The hollow foam tail of a show figure needs a support ring near its root. The datum is the tail's turning axis, measured rearward along the 40 mm square beam that runs through the tail, 1,220 mm above the floor.

A 10 mm cross rod is welded under the beam, 460 mm behind the axis and 1,195 mm up. The ring stands upright against the rod's rear side and is held by it near both ends of the rod.

Around it the foam measures about 425 mm across and runs from 1,032 to 1,507 mm above the floor, with a wall of about 40 mm. The foam is glued to the ring and must keep its shape when a visitor presses on it with 200 N. One per figure, 40 a year, in damp air.

The ring follows the foam's hollow, some 345 mm wide and 395 mm high. It has to support the wall all round while the cross rod ties it to the beam.

I bend it from 8 mm S235 rod in a single plane. Eight corners joined by straight runs come close enough to the oval, because soft foam takes up the difference. Each corner has a 20 mm radius, so one bending tool makes them all. The corners reach the foam's inner face.

The two ends meet at the bottom middle with a 1 mm gap, well away from the cross rod's welds. I butt-weld them together across the gap, through the rod's full section, before painting. Left open there, the ring would be too weak: when a hand pushes up with 200 N and both ends share it, each half would bend with 100 N x about 155 mm = 15.5 N m. That is some 310 MPa in 8 mm rod, and S235 yields at 235 MPa. With the ends welded, the bottom run, about 150 mm between its corners, carries at most 200 N x 150 mm / 4 = 7.5 N m, or 149 MPa.

With its centreline 9 mm behind the rod's, the ring touches the rod and needs no notches. It is painted after welding. How far foam and ring give under a hand is to be tested.

CAD program (FreeCAD, mm):

```python
"""Tail hoop B, the support ring, drawn flat: x runs across the tail, y up and z rearward.
The origin is level with the middle of the cross rod (the spoke below), 1,195 mm above the floor, and lies in the ring's own plane, 469 mm behind the tail's turning axis."""

import math
import FreeCAD as App
import Part
from FreeCAD import Vector

ROD = 8
ROD_BEND = 20

# The hoop's corners, across and up from its spoke, which lies against its front
side = [(73, 252), (163, 142), (164, 7), (75, -105), (0.5, -105)]
points = [Vector(-u, v, 0) for u, v in side[::-1]] + [Vector(u, v, 0) for u, v in side]
radius = ROD_BEND
d = ROD

edges = []
start = points[0]
for a, b, c in zip(points, points[1:], points[2:]):
    back = (a - b).normalize()
    onward = (c - b).normalize()
    inward = (back + onward).normalize()
    half = back.getAngle(onward) / 2
    reach = radius / math.tan(half)
    bend_start = b + back * reach
    bend_middle = b + inward * (radius / math.sin(half) - radius)
    bend_end = b + onward * reach
    edges.append(Part.LineSegment(start, bend_start).toShape())
    edges.append(Part.Arc(bend_start, bend_middle, bend_end).toShape())
    start = bend_end
edges.append(Part.LineSegment(start, points[-1]).toShape())
path = Part.Wire(edges)

profile = Part.Wire([Part.Circle(points[0], points[1] - points[0], d / 2).toShape()])
rod = path.makePipeShell([profile], True, False)

# butt weld that joins the rod's ends
weld = Part.makeCylinder(d / 2, points[-1].x - points[0].x, points[0], Vector(1, 0, 0))

result = rod.fuse(weld).removeSplitter()
Part.show(result)
```
